A motor housing has two holes in its sides, through which a fitter reaches clamp screws with a hex key. Each needs a closure that keeps oil mist out and can be opened with a screwdriver; that makes 6,000 a year.

The hole is threaded M5 x 0.5 and starts at the floor of a round recess, 15 mm across and 1.5 deep. The wall below that floor is about 6 mm thick, and parts turn behind it. An O-ring of 1.5 mm cord lies in a groove in the recess's floor. The groove is 1.15 deep, and its outer diameter is 12.8. Nothing may stand out from the housing's face.

A small screw with a wide, flat head does it all. It is turned and threaded from free-cutting bar, then slotted, and steel stands repeated opening better than a soft thread would.

- The head is 14.2 mm across: it covers the 12.8 mm groove and clears the 15 mm recess by 0.4 all round. At 1.5 mm thick it ends flush.
- It bears metal to metal on the recess's floor, so the groove's depth sets the O-ring's squeeze at 23%, however hard it is tightened.
- The shank is 5 mm long and stays within the 6 mm wall. A relief of 4.2 mm under the head lets the thread run out, which leaves 4 mm of thread, or eight turns.
- The slot is 9 x 1.5 mm and 0.8 deep, and leaves 0.7 mm of head below it.

The model, in FreeCAD:

```python
"""Access plug."""

import FreeCAD as App
import Part
from FreeCAD import Vector

PLUG_HEAD_D = 14.2
PLUG_HEAD_T = 1.5
PLUG_L = 5
PLUG_SLOT = (9, 1.5, 0.8)
PLUG_THREAD = 5
PLUG_RELIEF = (4.2, 1)


def section(points):
    """A closed outline on the upright XZ plane."""
    corners = [Vector(x, 0, z) for x, z in points]
    return Part.Face(Part.makePolygon(corners + corners[:1]))


def slot(length, width, z):
    """A round-ended slot along X, centred on the Z axis."""
    r = width / 2
    x = length / 2 - r
    return Part.Face(Part.Wire([
        Part.LineSegment(Vector(-x, -r, z), Vector(x, -r, z)).toShape(),
        Part.Arc(Vector(x, -r, z), Vector(x + r, 0, z), Vector(x, r, z)).toShape(),
        Part.LineSegment(Vector(x, r, z), Vector(-x, r, z)).toShape(),
        Part.Arc(Vector(-x, r, z), Vector(-x - r, 0, z), Vector(-x, -r, z)).toShape(),
    ]))


PLUG_OUTLINE = [(PLUG_THREAD / 2 - 0.4, -PLUG_L), (PLUG_THREAD / 2, -PLUG_L + 0.4), (PLUG_THREAD / 2, -PLUG_RELIEF[1]), (PLUG_RELIEF[0] / 2, -PLUG_RELIEF[1]), (PLUG_RELIEF[0] / 2, 0),
                (PLUG_HEAD_D / 2, 0), (PLUG_HEAD_D / 2, PLUG_HEAD_T - 0.3), (PLUG_HEAD_D / 2 - 0.3, PLUG_HEAD_T)]

plug = section([(0, -PLUG_L), *PLUG_OUTLINE, (0, PLUG_HEAD_T)]).revolve(Vector(0, 0, 0), Vector(0, 0, 1), 360)
plug = plug.cut(slot(*PLUG_SLOT[:2], PLUG_HEAD_T).extrude(Vector(0, 0, -PLUG_SLOT[2])))

result = plug
Part.show(result)
```
